Design the jaw of a hand seamer for 0.6 mm steel sheet. Two identical jaws face each other, one turned half a turn about the tool's long axis, and rock on a common bolt.

Datum: that bolt's axis, on the jaw's midplane; x runs back to the handles, z away from the other jaw.

- Pivot bolt: 7.9 mm shank, 12.05 mm between head and shoulder, holding both jaws.
- Link pin: 6.35 mm, at x 19.5, z 17.2. The jaw runs here between walls 11.4 mm apart, with 9 mm of room behind the pin.
- Gripping face: at least 70 mm wide and 30 mm deep, its inner end 12 mm ahead of the pivot. The user must be able to read the sheet's depth in steps under 10 mm.
- Motion: 15.3° open per jaw, where the pair must stop itself; shut, the front edges meet.
- Loads: 4.0 kN at the link pin, answered by 6.5 kN at the face's inner end or 1.65 kN at its front edge; up to 10.4 kN at the pivot.

It works in rain. We need 40,000 a year.

The jaw needs a wide thin plate and a narrow strong neck in one piece. At 40,000 a year that is a drop forging in 42CrMo4, with the face coined, the joint faces milled, then hardened, ground and chromed.

- **Plate:** 80 x 35 mm, 4.4 mm thick at its edges and about 14.4 mm at the neck. With the load at the front edge, the 5.95 mm left beside the lap, taken alone, sees 6 × 1,650 × 38 / (5.95 × 15.3²) ≈ 270 MPa.
- **Lap:** each lobe is 5.95 mm thick, so two fill 11.9 of the 12.05 mm. The round recess, 11.5 mm in radius, clears the other jaw's 8.3 mm lobe.
- **Tail:** 11 mm wide, with 0.4 mm play between the walls and 6.2 mm radius round the pin.
- **Stop:** flat heels behind the lobe meet at 15.3°.
- **Face:** set back 0.2 mm, so that a pair lies parallel on sheet of about 0.5 mm. Crossed arcs 0.25 mm deep grip it, and side notches every 7.5 mm show depth.

CAD program (FreeCAD, mm):

```python
"""Jaw."""

import FreeCAD as App
import Part
from FreeCAD import Vector
from math import acos, asin, cos, degrees, radians, sin, tan


def polar(length, angle, start=Vector(0, 0, 0)):
    return start + Vector(length * cos(radians(angle)), 0, length * sin(radians(angle)))


def slope(angle):
    return tan(radians(angle))


def corner(shape, point):
    return min(shape.Edges, key=lambda e: e.CenterOfMass.distanceToPoint(point))


def polygon(points):
    return Part.Face(Part.makePolygon(points + points[:1]))


def profile(curves):
    return Part.Face(Part.Wire([curve.toShape() for curve in curves]))


MAIN_HOLE, LINK_HOLE, END_PLAY = 8, 6.5, 0.1
JAW_WIDTH, JAW_DEPTH, THROAT = 80, 35, 12
FRONT = -THROAT - JAW_DEPTH
FACE = 0.2  # with the pivot's play the faces lie parallel on 0.5 mm sheet, and pinch a thinner one at the front edge
JAW_ARM, JAW_ARM_ANGLE, JAW_OPEN = 26, 41.5, 15.3
TAIL, TAIL_R = polar(JAW_ARM, JAW_ARM_ANGLE), 6.2
NECK_WIDTH, NECK_R, LOBE_R, BOSS, LAP_R, ROOT_R = 11, 3.5, 8.3, 0.5, 11.5, 1.5
BACK_ANGLE, FACET_ANGLE, EDGE_R, FORGE_DRAFT, STOCK = 16, 15, 1.2, 5, 1
CREST = polar(TAIL_R, 90 + BACK_ANGLE, TAIL)
EDGE_TOP = CREST.z - (CREST.x - FRONT) * slope(BACK_ANGLE)
BACK = App.Placement(Vector(FRONT, 0, EDGE_TOP), App.Rotation(Vector(0, 1, 0), -BACK_ANGLE))
ROOT = BACK.inverse().multVec(Vector(-THROAT, 0, FACE)).x  # the plate's rear face, square to its back
SHOULDER = 11  # from the pivot to where the milled flanks begin
WEB_R = 5.5  # the cutter leaves a web between boss and plate
HEEL = 16.5  # the two heels meet as the open stop
NOTCHES, NOTCH_DEPTH = [FRONT + 5.5 + 7.5 * i for i in range(4)], 1
GROOVE_R, GROOVE_PITCH, GROOVE_DEPTH, GROOVE_ANGLE, GROOVE_COUNT = 22, 2.5, 0.25, 120, 36
FACE_STOCK = 0.15
GROOVE_HALF = JAW_DEPTH / 2 + 0.4
GROOVE_X, GROOVE_Y = FRONT + JAW_DEPTH / 2, GROOVE_PITCH / 4 - JAW_WIDTH / 2 - GROOVE_R  # the first arc's centre


def plate(underside):
    """The jaw's plate with its three facets, down to that level."""
    half, apex = JAW_WIDTH / 2, BACK.multVec(Vector(ROOT, 0, 0))
    low, high = (underside - FACE) * slope(FORGE_DRAFT), (EDGE_TOP - FACE) * slope(FORGE_DRAFT)
    facets = polygon([
        Vector(2 * FRONT, y, z)
        for y, z in [(low - half, underside), (half - low, underside), (half - high, EDGE_TOP - 0.1),
                     (0, EDGE_TOP + half * slope(FACET_ANGLE)), (high - half, EDGE_TOP - 0.1)]
    ]).extrude(Vector(-2 * FRONT, 0, 0))
    side = polygon([
        Vector(x, -JAW_WIDTH, z)
        for x, z in [(FRONT + low, underside), (-THROAT - (underside - FACE) * slope(BACK_ANGLE), underside),
                     (apex.x, apex.z), (FRONT + high, EDGE_TOP + high * slope(BACK_ANGLE))]
    ]).extrude(Vector(0, 2 * JAW_WIDTH, 0))
    blank = side.common(facets)
    return blank.makeFillet(EDGE_R, [e for e in blank.Edges if e.CenterOfMass.z > underside + 0.1])


def neck(underside):
    """Neck, lobe, heel and tail as forged: the flanks have draft and stock."""
    start, heel = BACK.multVec(Vector(ROOT - 3, 0, 0)), polar(HEEL, JAW_OPEN)
    chin = polar(TAIL_R, BACK_ANGLE - 90, TAIL)
    nook = polar(-3, BACK_ANGLE, chin)
    top = NECK_WIDTH / 2 + STOCK
    wide = top + 30 * slope(FORGE_DRAFT)
    foot = Vector(start.x, 0, underside)
    lobe_start = Vector(-(LOBE_R**2 - underside**2) ** 0.5, 0, underside)
    lobe_end = polar(LOBE_R, JAW_OPEN)
    side = profile([
        Part.LineSegment(foot, lobe_start),
        Part.Arc(lobe_start, Vector(0, 0, -LOBE_R), lobe_end),
        Part.LineSegment(lobe_end, heel),
        Part.LineSegment(heel, nook),
        Part.LineSegment(nook, chin),
        Part.Arc(chin, polar(TAIL_R, BACK_ANGLE, TAIL), CREST),
        Part.LineSegment(CREST, start),
        Part.LineSegment(start, foot),
    ])
    side = side.translated(Vector(0, -NECK_WIDTH, 0)).extrude(Vector(0, 2 * NECK_WIDTH, 0))
    side = side.makeFillet(3, [corner(side, lobe_end)])
    side = side.makeFillet(ROOT_R, [corner(side, lobe_start)])
    side = side.makeFillet(2, [corner(side, heel), corner(side, nook)])
    bar = polygon([
        Vector(0, -wide, -30), Vector(0, wide, -30), Vector(0, top, 0), Vector(0, -top, 0)
    ]).extrude(Vector(JAW_WIDTH, 0, 0))
    bar = bar.makeFillet(NECK_R, [corner(bar, Vector(JAW_WIDTH / 2, y, 0)) for y in (-top, top)])
    bar.Placement = BACK
    return side.common(bar)


def flank(boss):
    """The milled field behind the plate, with or without the lobe's boss left standing."""
    length, half = 55, 25
    corners = [Vector(-SHOULDER, 0, -half), Vector(length - SHOULDER, 0, -half),
               Vector(length - SHOULDER, 0, half), Vector(-SHOULDER, 0, half)]
    if not boss:
        field = polygon(corners)
    else:
        angle = 180 - degrees(acos((SHOULDER - WEB_R) / (LOBE_R + WEB_R)))
        upper, lower = polar(LOBE_R + WEB_R, angle), polar(LOBE_R + WEB_R, -angle)  # centres of the web's arcs
        web_top, web_bottom = Vector(-SHOULDER, 0, upper.z), Vector(-SHOULDER, 0, lower.z)
        lobe_top, lobe_bottom = polar(LOBE_R, angle), polar(LOBE_R, -angle)
        field = profile([
            Part.LineSegment(corners[3], web_top),
            Part.Arc(web_top, polar(WEB_R, 180 + angle / 2, upper), lobe_top),
            Part.Arc(lobe_top, Vector(LOBE_R, 0, 0), lobe_bottom),
            Part.Arc(lobe_bottom, polar(WEB_R, 180 - angle / 2, lower), web_bottom),
            Part.LineSegment(web_bottom, corners[0]),
            Part.LineSegment(corners[0], corners[1]),
            Part.LineSegment(corners[1], corners[2]),
            Part.LineSegment(corners[2], corners[3]),
        ])
    return field.rotated(Vector(0, 0, 0), Vector(0, 1, 0), -BACK_ANGLE)


def recess(outline, level, way):
    """What a bull-nosed cutter takes from one side of the neck, down to y = level."""
    tool = outline.extrude(Vector(0, way * NECK_WIDTH, 0))
    tool = tool.makeFillet(ROOT_R, [e for e in tool.Edges if abs(e.CenterOfMass.y) < 1e-4])
    return tool.translated(Vector(0, level, 0))


def textured(blank):
    """The blank with the two sets of arcs that cross on its gripping face."""
    half_arc, bottom = degrees(asin(GROOVE_HALF / GROOVE_R)), Vector(GROOVE_R, 0, GROOVE_DEPTH)
    side = (GROOVE_DEPTH + FACE_STOCK + 0.01) / cos(radians(GROOVE_ANGLE / 2))
    groove = (
        polygon([bottom, *[polar(side, a / 2 - 90, bottom) for a in (-GROOVE_ANGLE, GROOVE_ANGLE)]])
        .revolve(Vector(0, 0, 0), Vector(0, 0, 1), 2 * half_arc)
    )
    for way in (1, -1):
        arc = groove.rotated(Vector(0, 0, 0), Vector(0, 0, 1), way * 90 - half_arc)
        blank = blank.cut([
            arc.translated(Vector(GROOVE_X, way * (GROOVE_Y + GROOVE_PITCH * i), FACE)) for i in range(GROOVE_COUNT)
        ])
    return blank


lap = Part.Face(Part.Wire(Part.makeCircle(LAP_R, Vector(0, 0, 0), Vector(0, 1, 0))))
holes = [
    Part.makeCylinder(diameter / 2, 2 * NECK_WIDTH, centre - Vector(0, NECK_WIDTH, 0), Vector(0, 1, 0))
    for diameter, centre in [(MAIN_HOLE, Vector(0, 0, 0)), (LINK_HOLE, TAIL)]
]
notch_r = NOTCH_DEPTH + 1
notch = polygon([
    Vector(notch_r, 0, 0), Vector(0, notch_r, 0), Vector(-notch_r, 0, 0), Vector(0, -notch_r, 0)
]).extrude(Vector(0, 0, 2 * EDGE_TOP))
notches = [notch.translated(Vector(x, way * (JAW_WIDTH / 2 + 1), 0)) for x in NOTCHES for way in (1, -1)]
jaw = (
    plate(FACE)
    .fuse(neck(FACE))
    .removeSplitter()
    .cut(recess(flank(boss=False), -NECK_WIDTH / 2, -1))
    .cut(recess(lap, END_PLAY / 2, -1))
    .cut(recess(flank(boss=False), NECK_WIDTH / 2 + BOSS, 1))
    .cut(recess(flank(boss=True), NECK_WIDTH / 2, 1))
    .cut(holes)
    .cut(notches)
    .removeSplitter()
)

result = textured(jaw)
Part.show(result)
```
